A distance sensor looks forward through a small window in a robot's face. Light from its emitter must not bounce off the window straight into its receiver. Design the piece between sensor and window that prevents this.

Datum: centre of the sensor's front face; x across, y up, z backward.

- Sensor: 13 mm wide, 7 high. Emitter and receiver sit at x = ±2. Only the front 1 mm of its sides is free; behind that is its mount.
- Window: its inner face lies 2.0 mm ahead of the sensor at the centre and leans back 9.2 degrees toward the top. It is 8.3 by 4.3 mm, in a wall that is nearly flush with it there, but curves to stand 0.3 mm nearer the sensor at x = ±7.4.

Positions vary by a tenth or two. The piece must stay put while the face is fitted over it, and nothing may press hard on the sensor. Indoor use, no other load. One per robot, 50,000 a year.

The gap varies, so the piece has to be soft: black silicone, pressed in a mould.

It is a cap with two separate 2.8 mm holes, one for each eye. The 1.2 mm web between them is what blocks the direct path, and it works only if it touches the window. So the web carries an upright lip along its middle, 0.6 mm wide, over the full height of 8.8 mm. The lip is cut at the window's own lean and stands 0.25 mm too far forward. Fitting the face squeezes it by that much, which takes up the variation.

Only the lip touches, because a whole front at its level would press too hard on the sensor: that would be 117 mm² of solid silicone, 2.3 mm thick at the centre, and at a modulus of about 2 MPa even 0.25 mm would take 117 x 2 x 0.25 / 2.3 = 25 N. The lip takes about 0.6 x 8.8 x 2 x 0.25 / 0.8 = 3 N, and 6 N if the window sits 0.2 mm nearer. The rest of the front lies 0.8 mm further back. At the ends, where the wall curves nearer and would squeeze a whole front by nearly 0.6 mm, that leaves it 0.2 mm clear.

At the back, a pocket of 12.6 x 6.6 mm stretches over the 13 x 7 mm sensor and holds without glue. Its skirt is 0.9 mm deep, just short of the 1 mm that is free. The walls round the pocket are 1.1 mm thick. The mould parts at the pocket's mouth, so no flash lies on the sealing face.

The part in build123d (millimetres):

```python
"""Range boot. A black cap on the range sensor, pressed against its window, that keeps the emitter's light from the receiver."""

import math
from build123d import *

DRAFT = 0.6
SEAM_Z = 24.5
BROW_Z = 108  # the head's half outline at the seam and at the brow, from the nose round to the back
NOSE_LOW = [(-54.5, 0), (-52.4, 22), (-46, 42), (-33, 59), (-15, 66.5), (1, 60), (10, 42), (14.5, 21), (16, 0)]
NOSE_HIGH = [(-41, 0), (-39.3, 20), (-34.3, 38), (-25, 53), (-12, 59.3), (0.8, 54.5), (9.3, 40), (13.6, 21), (15, 0)]
RANGE_Z = 57
FACE_LEAN = math.degrees(math.atan((NOSE_HIGH[0][0] - NOSE_LOW[0][0]) / (BROW_Z - SEAM_Z)))
FRAME_X = -30.4
SENSOR_X = -45.5
SENSOR_SIZE = (13, 7, 3)
SENSOR_EYES, BOOT_PRESS = (4, 2.8), 0.25  # pitch and size of the openings for emitter and receiver
LIP_W, LIP_H = 0.6, 0.8  # the upright lip on the web between them, which alone touches the window


def tan(degrees):
    return math.tan(math.radians(degrees))


def box(x0, x1, y0, y1, z0, z1):
    return Solid.make_box(x1 - x0, y1 - y0, z1 - z0, Plane((x0, y0, z0)))


def rod(d, z0, z1):
    return Solid.make_cylinder(d / 2, z1 - z0, Plane((0, 0, z0)))


def drafted(face, root, tip, draft=DRAFT):
    """A face on XY, extruded from root to tip and narrowing on the way."""
    face = face if face.normal_at().Z > 0 else -face
    solid = Solid.extrude_taper(face, (0, 0, abs(tip - root)), draft) if draft else Solid.extrude(face, (0, 0, abs(tip - root)))
    return Pos(0, 0, root) * (solid if tip > root else solid.mirror(Plane.XY))


def outline(points, r=0):
    face = Face(Wire.make_polygon(points))
    return face.fillet_2d(r, face.vertices()) if r else face


def rounded(x0, x1, y0, y1, r=0):
    return outline([(x0, y0), (x1, y0), (x1, y1), (x0, y1)], r)


def on_face(z):
    """A place on the middle of the visor: z points out of it."""
    x = NOSE_LOW[0][0] + (z - SEAM_Z) * tan(FACE_LEAN)
    return Location(Plane((x, 0, z), x_dir=(0, -1, 0), z_dir=(-1, 0, tan(FACE_LEAN))))


FRAME = Location(Plane((FRAME_X, 0, 0), x_dir=(0, 1, 0), z_dir=(1, 0, 0)))  # the head frame: y is up, z toward the tail
SENSOR = FRAME * Pos(0, RANGE_Z, SENSOR_X - FRAME_X)

(w, h, _), (pitch, eye) = SENSOR_SIZE, SENSOR_EYES
front = SENSOR.inverse() * on_face(RANGE_Z) * Pos(0, 0, BOOT_PRESS - 1.7)  # the lip's edge: z points toward the window
with BuildPart() as part:
    add(drafted(rounded(-w / 2 - 0.9, w / 2 + 0.9, -h / 2 - 0.9, h / 2 + 0.9, 1), 0.9, -4, 0))
    split(bisect_by=Plane(front), keep=Keep.BOTTOM)
    add([front * box(x, x + 9, -9, 9, -LIP_H, 1) for x in (LIP_W / 2, -LIP_W / 2 - 9)], mode=Mode.SUBTRACT)  # beside the lip, the front stays clear of window and wall
    add([box(0.2 - w / 2, w / 2 - 0.2, 0.2 - h / 2, h / 2 - 0.2, 0, 1), *(Pos(x, 0) * rod(eye, -4, 1) for x in (-pitch / 2, pitch / 2))], mode=Mode.SUBTRACT)

result = part.part
```
